Cartons of up to 16 kg roll down a 7° gravity conveyor and must halt against a bar at its lower end, where a robot picks them up. The conveyor's two rails are 770 mm apart over their outsides. On each stands a support block whose top lies 4 mm above the rollers, with an M8 bolt hole 370 mm from the conveyor's middle. A carton is 300 mm wide and 260 mm high, and may start from rest 533 mm up the slope. The cell works indoors, and 120 bars are needed each year.

A carton arrives with at most 16 × 9.81 × 0.065 m = 10 J. The bar has to take that in bending between bolts 740 mm apart.

I saw it from a slotted 6061 profile, 25 × 50 mm, and drill it. Its length of 770 mm ends flush with the rails. Bent across its 25 mm side, it is springy enough that even a carton that takes up none of this energy itself would press with only about 3.4 kN, spread over its 300 mm. That gives about 104 MPa, well below the alloy's yield.

The 50 mm side stands upright, so the carton meets a face from 4 to 54 mm above its base, near the stiff bottom edge. One 9 mm hole at each end runs through the full height for the M8 bolt. The profile has a slot of 6 × 3 mm along each broad side.

The part in CadQuery (millimetres):

```python
"""End stop. z runs across the conveyor from its middle, and y points up from the bar's mid-height."""

import cadquery as cq

CLEARANCE = {2.5: 2.9, 3: 3.4, 4: 4.5, 5: 5.5, 6: 6.6, 8: 9, 10: 11, 12: 13.5}  # ISO 273, medium
RAIL, RAIL_X = (80, 35, 5), 350
PROFILE_SLOT = (6, 3)
FLANGE_X = RAIL_X + 20
END_STOP = (25, 50)

width, height = END_STOP
section = (
    cq.Sketch()
    .rect(width, height)
    .rarray(width, 1, 2, 1)
    .rect(2 * PROFILE_SLOT[1], PROFILE_SLOT[0], mode="s")
)
stop = (
    cq.Workplane("XY")
    .placeSketch(section)
    .extrude(RAIL_X + RAIL[1], both=True)
    .copyWorkplane(cq.Workplane("XZ", origin=(0, height / 2, 0)))
    .pushPoints([(0, side * FLANGE_X) for side in (-1, 1)])
    .circle(CLEARANCE[8] / 2)
    .cutBlind(height)
)

result = stop
```
